Job: carry torque from a robot's motor coupling, through a seal, to a pinion inside a disposable sterile tray. Positions are along the shaft from the middle of the pinion.

- Pinion: 8 mm wide, 5 mm bore, bevelled by 0.3 mm where the shaft enters. It already lies in its tub when the shaft is pushed in from the robot's side.
- Far side: a plain 5.4 mm blind hole in the tray, ending at -8 mm.
- Lip seal: for a 6 mm shaft, from 5.3 to 7.3 mm. Its lip is 5.2 mm across when free.
- Coupling: a sprung tongue 3 mm thick and 3 mm long, in a disc 10.6 mm across. It arrives end-on at any angle, and drops in as the motor turns. The shaft's end face lies at 12.1 mm, 0.9 mm outside the tray's 12.4 mm opening, which runs from 7.3 to 11.2 mm.
- Torque: 1.2 N m at most.
- Wet with saline on the pinion's side, and gas-sterilised.
- 160 a year with new robots, and more with spare trays.

Saline asks for stainless steel, and a small stepped shaft for turning, so it is free-cutting 303 bar with one slot milled afterwards.

Everything goes in from one side, so the diameters grow in that order. A 4.94 mm journal runs in the blind hole. Next comes 5.03 mm, pressed into the pinion's 5 mm bore. A tapered shoulder stops against the pinion and goes on, at 6 mm, as the seal's running surface. The free lip is only 5.2 mm across, so a taper that started at 5.6 mm would meet it with a sharp step, 0.2 mm above the lip's edge all round, which can cut it and let saline through. The taper therefore starts from the 5.03 mm section, at 3.7 mm, and rises at 30 degrees to the axis to reach 6 mm at 4.5 mm, free of burrs. It stops in the bevel of the pinion's bore. At 1.2 N m the 5 mm section sees 16 x 1200 / (π x 5³) = 49 MPa.

The 12 mm head runs in its opening as the second journal, with 0.2 mm all round, and covers the full width of the coupling disc. Its slot is 3.05 mm wide, for 0.05 mm of play, and 3.2 mm deep, so the tongue never bottoms. Edges bevelled by 0.4 mm help the tongue to drop in while the motor turns.

The part in CadQuery (millimetres):

```python
"""Pinion shaft. Pressed through the seal into its pinion, up to the taper; the dog's tongue snaps into the slot in its head."""

import cadquery as cq

GEAR_W = 8
SEAL = (6, 10, 2)
PINION_SHAFT, PINION_SHAFT_END, COUPLING_D, COUPLING_HEAD = 5, -7.4, 12, (7.9, 12.1)
TONGUE_L = 3
SLOT_W = 3.05
SLOT_LEAD = 0.4
BORE_BEVEL, SEAL_TAPER = 0.3, 0.84  # the taper starts in the bevel of the pinion's bore, and spreads the seal's lip at 30 degrees to the axis


def mirrored(half):
    """An outline from its half on the positive side of u = 0."""
    return [*half, *[(-u, v) for u, v in reversed(half)]]


PINION_SHAFT_PROFILE = [(PINION_SHAFT / 2 - 0.3, PINION_SHAFT_END), (PINION_SHAFT / 2 - 0.03, PINION_SHAFT_END + 0.3), (PINION_SHAFT / 2 - 0.03, -GEAR_W / 2 - 0.5), (PINION_SHAFT / 2 + 0.015, -GEAR_W / 2),
                        (PINION_SHAFT / 2 + 0.015, GEAR_W / 2 - BORE_BEVEL), (SEAL[0] / 2, GEAR_W / 2 - BORE_BEVEL + SEAL_TAPER), (SEAL[0] / 2, COUPLING_HEAD[0]),
                        (COUPLING_D / 2, COUPLING_HEAD[0]), (COUPLING_D / 2, COUPLING_HEAD[1] - 0.5), (COUPLING_D / 2 - 0.5, COUPLING_HEAD[1])]
SLOT_DEPTH = TONGUE_L + 0.2

face, half = COUPLING_HEAD[1], SLOT_W / 2
slot = (
    cq.Workplane("XZ")
    .polyline(mirrored([(half + SLOT_LEAD, face), (half, face - SLOT_LEAD), (half, face - SLOT_DEPTH)]))
    .close()
    .extrude(COUPLING_D, both=True)
)

result = (
    cq.Workplane("XZ")
    .polyline([(0, PINION_SHAFT_END), *PINION_SHAFT_PROFILE, (0, face)])
    .close()
    .revolve(360, (0, 0, 0), (0, 1, 0))
    .cut(slot)
)
```
